One of these closes each end of a servo motor's magnet rotor. It backs the magnets' ends while they are glued, and gives the balancing machine metal to drill away.

- Shaft seat 30.03 mm, steel, with a keyway 4.2 mm wide and its floor 13.2 mm from the axis. The ring is pressed on and must stay tight 100 K above room temperature.
- The magnets' ends reach from radius 27.2 to 32.2. Inside them lies the steel core.
- It must not lead flux from one magnet to the next.
- The stator's bore has a radius of 33 mm.
- Along the shaft, the seat runs on for 2 mm behind the core. In front, a shoulder stands 1.5 mm from the core and stops it through this part.
- 3000 rpm.
- Yearly need: 40 000.

Steel would short-circuit the magnets' ends, so the ring must be non-magnetic. Brass is also heavy, which makes each balancing hole count, and it stamps well.

It is 61 mm across. That covers 3.3 mm of the magnets' 5 mm height, enough to stop and glue them, and stays 2.5 mm inside the stator's bore.

It is 1.5 mm thick, to fill the gap at the shoulder. A 4 mm hole at radius 22 removes 0.16 g, or 3.5 g·mm. The drill then meets the steel core and not a magnet.

Brass grows more than steel: 8 µm/m·K × 30 mm × 100 K is 0.024 mm. I therefore give the bore 0.06 mm of interference, of which 0.036 mm is left when hot. A tab 4 mm wide and 1.5 mm high sits in the keyway and fixes its angle.

A compound die cuts bore and rim in one stroke, so the ring adds little unbalance of its own. Tumbling takes off the burr.

The model, in FreeCAD:

```python
"""Balance ring."""

import FreeCAD as App
import Part
from FreeCAD import Vector
import math

SHEET = 0.5
SHEETS = 106
STACK = SHEET * SHEETS
STACK_FRONT = 25
STACK_REAR = STACK_FRONT + STACK
CORE_BORE = 30
CORE_FIT = 0.03
CORE_KEY_W, CORE_KEY_H = 4, 1.5
BALANCE_D, BALANCE_T, BALANCE_FIT = 61, 1.5, 0.06
CORE_FRONT, CORE_REAR = STACK_FRONT - BALANCE_T, STACK_REAR + BALANCE_T
CORE_SEAT = (CORE_BORE + CORE_FIT, CORE_FRONT, CORE_REAR + 0.5)


def keyed_bore(fit):
    r = (CORE_SEAT[0] - fit) / 2
    x = CORE_KEY_W / 2
    y = CORE_BORE / 2 - CORE_KEY_H
    y_side = math.sqrt(r**2 - x**2)
    c = 0.4
    m = c * (1 - math.sqrt(0.5))

    left_top, right_top = Vector(-x, y_side, 0), Vector(x, y_side, 0)
    right_side, right_tip = Vector(x, y + c, 0), Vector(x - c, y, 0)
    left_tip, left_side = Vector(-x + c, y, 0), Vector(-x, y + c, 0)
    edges = [
        Part.Arc(left_top, Vector(0, -r, 0), right_top).toShape(),
        Part.LineSegment(right_top, right_side).toShape(),
        Part.Arc(right_side, Vector(x - m, y + m, 0), right_tip).toShape(),
        Part.LineSegment(right_tip, left_tip).toShape(),
        Part.Arc(left_tip, Vector(-x + m, y + m, 0), left_side).toShape(),
        Part.LineSegment(left_side, left_top).toShape(),
    ]
    return Part.Face(Part.Wire(edges))


bore = keyed_bore(BALANCE_FIT).extrude(Vector(0, 0, BALANCE_T))
ring = Part.makeCylinder(BALANCE_D / 2, BALANCE_T).cut(bore)

result = ring
Part.show(result)
```
